Four tyres a year are wanted for a 454 g robot that pushes others across a smooth, dry indoor floor. Each goes on an aluminium hub with a seat 15 mm across and 9 long, closed at the outer end by a 16 mm rim. The wheel turns at 590 rpm and should give 0.8 m/s. It runs in a well 30 mm long. The motor stalls at 0.08 N m, and the tyre mustn't creep on its hub.

Speed sets the diameter: 0.8 m/s at 590 rpm is 26 mm, which leaves 2 mm to each end of the well. Natural rubber grips a smooth floor well.

For four pieces a mould makes no sense, so I turn them from thick rubber tube with keen tools. The bore is 15.1 mm, which leaves a 0.05 mm glue line on the seat. At stall the bond carries 0.08 / 0.0075 = 11 N over some 420 mm², about 0.03 MPa, so a plain cylinder needs no ribs or keys.

The width is the seat's 9 mm. Shoulders of 2 mm radius let the wheel scrub sideways when the robot turns on the spot. Three fine grooves, 0.5 wide and 0.3 deep, run round the tread.

CAD program (OpenSCAD, mm):

```openscad
// Tyre.

$fn = 180;

WHEEL_D = 26;
TYRE_W = 9;
TYRE_R = 2;
TREAD_GROOVES = 3;
TREAD_PITCH = 1.8;
TREAD_W = 0.5;
TREAD_DEPTH = 0.3;
HUB_D = 15;
BOND = 0.05;  // glue line

module tyre_profile() {
    bore_r = HUB_D / 2 + BOND;

    difference() {
        // rounded on both sides of the axis, then cut back to the bore
        translate([-WHEEL_D / 2, 0])
            offset(r = TYRE_R) offset(delta = -TYRE_R)
                square([WHEEL_D, TYRE_W]);
        translate([-WHEEL_D, -1])
            square([WHEEL_D + bore_r, TYRE_W + 2]);

        // tread grooves
        for (i = [0 : TREAD_GROOVES - 1])
            translate([WHEEL_D / 2, TYRE_W / 2 + (i - (TREAD_GROOVES - 1) / 2) * TREAD_PITCH])
                square([2 * TREAD_DEPTH, TREAD_W], center = true);
    }
}

module tyre() {
    rotate_extrude()
        tyre_profile();
}

tyre();
```
